At the tail of a feed hopper the left side has an opening through which the bearing of the conveyor's drive shaft is reached. It needs a removable cover that leaves the feed outlet below free. Datum: the front of the hopper's rear side panel, at the hopper's lower edge; x rearward, z up.

- Opening: from x 45 rearward, up to z 229.
- Shaft end and bearing, 143 mm square, centred at x 257, z 115, behind the cover.
- Tapped strips inside the panel: M6 at x 20, 182, 344, 506 and 668 on z 260, and at x 20 on z 138 and 20.
- Outlet lip: begins at x 692.
- Belt: surface at z -317, x 205 to 805; leave 150 mm free above its front edge and 450 above its rear.
- A tie to the belt unit joins the cover at x 195 to 201, z -97 to -37.
- A person may lean on it. 60 a year.

The cover is screwed to the panel along its top and front edges, because its rear and underside border the outlet. Seven 6.6 mm holes match the strips.

It is a flat sheet of 2.66 mm S235, laser-cut, 688 mm long, and ends 4 mm short of the outlet lip. Flat, it lies tight on the panel, and once its screws and the tie are undone it lifts straight off to reach the bearing.

The lower edge does two things. Near the front it dips to z -108, so that the tie to the belt unit has sheet to be welded to; this holds the tip, which would otherwise swing free when leaned on. From x 276 it climbs in a straight line to z 237 at the rear. That leaves 209 mm above the belt at the front and more than 500 at the rear, while the bearing stays covered.

The part in build123d (millimetres):

```python
"""Side cover. The brief's datum lies at x 2590, z 860; y runs inward, from the outer face at 0 to the panel."""

from math import radians, sin, tan
from build123d import *

SHEET = 2.66
CLEAR = {3: 3.4, 4: 4.5, 5: 5.5, 6: 6.6, 8: 9, 10: 11, 12: 13.5, 14: 15.5, 16: 17.5}
HOPPER_Z = (860, 2400)
SIDE_SEAM_X = 2590
OUTLET_Z = 1089
COVER_BOLTS = [(2610 + 162 * k, 1120) for k in range(5)] + [(2610, 998), (2610, 880)]
CUT = Mode.SUBTRACT


def across(axis, level):
    return {"X": Plane.YZ, "Y": Plane.ZX, "Z": Plane.XY}[axis].offset(level)


def spot(axis, point):
    return Vector(point[1], point[0]) if axis == "Y" else Vector(point[0], point[1])


def outline(axis, level, corners):
    """A closed outline; a corner's third number is its radius."""
    points, ends = [spot(axis, c) for c in corners], []
    with BuildSketch(across(axis, level)) as sketch:
        with BuildLine():
            for k, (here, corner) in enumerate(zip(points, corners)):
                radius = corner[2] if len(corner) > 2 else 0
                a, b = (points[k - 1] - here).normalized(), (points[(k + 1) % len(points)] - here).normalized()
                half = radians(a.get_angle(b)) / 2
                ends.append((here + a * radius / tan(half), here + b * radius / tan(half)))
                if radius:
                    ThreePointArc(ends[-1][0], here + (a + b).normalized() * (radius / sin(half) - radius), ends[-1][1])
            for (_, start), (end, _) in zip(ends, ends[1:] + ends[:1]):
                if (end - start).length > 1e-6:
                    Line(start, end)
        make_face()
    return sketch.sketch


def boss(axis, d, start, end, points=((0, 0),), mode=Mode.ADD):
    with BuildSketch(across(axis, start)) as sketch:
        with Locations(*(spot(axis, p) for p in points)):
            Circle(d / 2)
    extrude(sketch.sketch, end - start, mode=mode)


def holes(axis, d, points=((0, 0),), start=-4000, end=4000):
    boss(axis, d, start, end, points, CUT)


top = COVER_BOLTS[0][1] + 20
with BuildPart() as cover:
    extrude(outline("Y", 0, [(SIDE_SEAM_X, top, 4), (SIDE_SEAM_X, HOPPER_Z[0], 4), (2680, HOPPER_Z[0] - 12, 6), (2730, 752, 10), (2866, 752, 10), (3278, OUTLET_Z + 8, 4), (3278, top, 4)]), SHEET)
    holes("Y", CLEAR[6], COVER_BOLTS)

result = cover.part
```
